A multirotor's battery rack, 65 kg with its packs, stands on two of these cross members, so 40 are needed a year. Each rests on the flat tops of two frame tubes, 20 mm wide and centred 429 mm to either side of its middle, and is welded to them; the rack's 18 mm square posts stand on it at ±178 mm, each held by an M8 bolt that comes up from below through a welded aluminium sleeve 14.8 mm outside. In a 2 g landing each post presses down with 320 N, and the upper frame is assumed to give no help.

The posts stand well inside the supports, so this is a bending job: 320 N × 0.251 m = 80 N m over the whole middle. The weakest places are the bolt holes, where a 15 mm hole goes through top and bottom.

A 30 x 30 tube with 2 mm walls and its corners rounded to 2.5 mm sees about 73 MPa there. The sleeves are welded in at the same place, so I compare that with about 110 MPa for welded 6061. The sleeves also let the bolts be tightened without denting the 2 mm walls.

The tube lies on top of its supports, so plain square saw cuts are enough. At 884 mm long it covers both support tubes and stands almost 3 mm past them at each end. The posts' 18 mm stay well within the 30 mm width.

The part in CadQuery (millimetres):

```python
"""Rack bearer."""

import cadquery as cq

BEARER, BEARER_T, BEARER_HALF = 30, 2, 442
SLEEVE_HOLE = {8: 15, 6: 11}  # a bolt passes a tube in a sleeve
POST_Y = 178


def box_tube(w, h, wall, length, down=(), d=SLEEVE_HOLE[8]):
    """Lies along x about its middle; holes at (x, y) down through it."""
    bore = cq.Workplane("XY").box(length, w - 2 * wall, h - 2 * wall).edges("|X").fillet(0.5)
    holes = cq.Workplane("XY").pushPoints(down).circle(d / 2).extrude(h, both=True)
    return (
        cq.Workplane("XY")
        .box(length, w, h)
        .edges("|X")
        .fillet(wall + 0.5)
        .cut(bore)
        .cut(holes)
    )


POST_HOLES = [(s * POST_Y, 0) for s in (-1, 1)]

result = box_tube(BEARER, BEARER, BEARER_T, 2 * BEARER_HALF, POST_HOLES)
```
